- The base of a robot's turning neck: the neck's bearing housing stands on it, and the servo that turns the neck hangs below.
- Datum: the neck's axis; y backward.
- Housing: 22 mm spigot reaching 5.65 mm down; M3 screws at x = ±13.47, y = ±13.47, with its feet covering the corners out to ±17.
- Servo: four threaded M3 standoffs below, at x = ±5, y = −34.85 and 14.65.
- Support: two metal strips below, from x = ±9 to ±19, with M3 bolts at x = ±13.47, y = −32.5 and 24.95. Each strip has a 3.6 mm hole for a cable tie, at x = ±14.6, y = 30.95.
- A 16 mm camera ribbon bends just below, on the centre line, at about y = 30.
- A three-core lead needs tying at x = 20, y = 31.
- Load: 50 N down, up to 57 mm off the axis.
- The housing and servo come off for repair. 20 a year.

A hand at 57 mm tips the neck with 2.9 N m. Across housing screws 26.94 mm apart that pulls about 53 N on each of two. Threads cut in plastic would wear with repeated repair, so the four holes are 4 mm, for brass inserts 6 mm long. That calls for a thick plate: 6.35 mm ABS, milled from sheet. It must not be laser cut: ABS melts at the edge and gives off hydrogen cyanide.

The plate is 38.1 mm wide, flush with the outer edges of its support strips, and 73 mm long, to reach both pairs of bolts. A 22.3 mm hole centres the housing's spigot.

The rear standoff screws come partly under the housing's feet, so their holes are countersunk. The front pair is plain.

At the back, a notch 20 mm wide and 5 mm deep leaves room over the bend of the ribbon. One 3.6 mm hole near the left edge lets a cable tie loop round that edge and hold the lead.

The model, in build123d:

```python
"""Pan plate. Its underside lies on z = 0, and the neck's axis stands at x = 0, y = PAN_Y (19.05)."""

from build123d import *

CELL = 38.1
PATTERN_HOLE = 3.6
CORNER = 13.47  # outer holes, from the bore
THICK = 6.35
CLEAR = 3.4
SINK = 6.8
INSERT_D = 4
CUT_PLAY = 0.3
PAN_PLATE_BACK, PAN_BOLT_Y = 54, 44
RIBBON_NOTCH = (20, 5)  # in the back of the pan plate
SERVO_L = 40.4
SERVO_AXIS = 10.1
SERVO_HOLES_L = 49.5
SERVO_HOLES_W = 10
SERVO_MID = SERVO_AXIS - SERVO_L / 2
SERVO_HOLES = [(SERVO_MID + i * SERVO_HOLES_L / 2, j * SERVO_HOLES_W / 2) for i in (-1, 1) for j in (-1, 1)]
PAN_Y = CELL / 2
PAN_SERVO_HOLES = [(y, PAN_Y + x) for x, y in SERVO_HOLES]
BLOCK_SPIGOT = 22
WIRE = 1.2
TIE_W = 2.5
TIE_SPAN = 4.4
TIE_HOLES = TIE_SPAN + TIE_W
DECK_TIE = (CELL / 2 + WIRE - TIE_SPAN / 2, 50)
DECK_TIE_HOLE = (DECK_TIE[0] - TIE_HOLES / 2, DECK_TIE[1])
SIDES = (1, -1)


def grid(w, h, x=0, y=0):
    return [(x + i * w / 2, y + j * h / 2) for i in (-1, 1) for j in (-1, 1)]


BLOCK_SCREWS = grid(2 * CORNER, 2 * CORNER, 0, PAN_Y)
PAN_BOLTS = [(i * CORNER, y) for i in SIDES for y in (-CORNER, PAN_BOLT_Y)]

with BuildPart() as plate:
    with BuildSketch() as outline:
        with Locations((0, (PAN_PLATE_BACK - CELL / 2) / 2)):
            RectangleRounded(CELL, PAN_PLATE_BACK + CELL / 2, 3)
        with Locations((0, PAN_PLATE_BACK)):
            RectangleRounded(RIBBON_NOTCH[0], 2 * RIBBON_NOTCH[1], 2, mode=Mode.SUBTRACT)
        fillet(outline.vertices().group_by(Axis.Y)[-1].filter_by_position(Axis.X, -RIBBON_NOTCH[0] / 2, RIBBON_NOTCH[0] / 2), 2)
        with Locations((0, PAN_Y)):
            Circle((BLOCK_SPIGOT + CUT_PLAY) / 2, mode=Mode.SUBTRACT)
        with Locations(*BLOCK_SCREWS):
            Circle(INSERT_D / 2, mode=Mode.SUBTRACT)
        with Locations(*PAN_BOLTS, *PAN_SERVO_HOLES[:2]):
            Circle(CLEAR / 2, mode=Mode.SUBTRACT)
        with Locations(DECK_TIE_HOLE):
            Circle(PATTERN_HOLE / 2, mode=Mode.SUBTRACT)
    extrude(amount=THICK)
    with Locations(*[(x, y, THICK) for x, y in PAN_SERVO_HOLES[2:]]):
        CounterSinkHole(CLEAR / 2, SINK / 2, counter_sink_angle=90)  # under the bearing block

result = plate.part
```
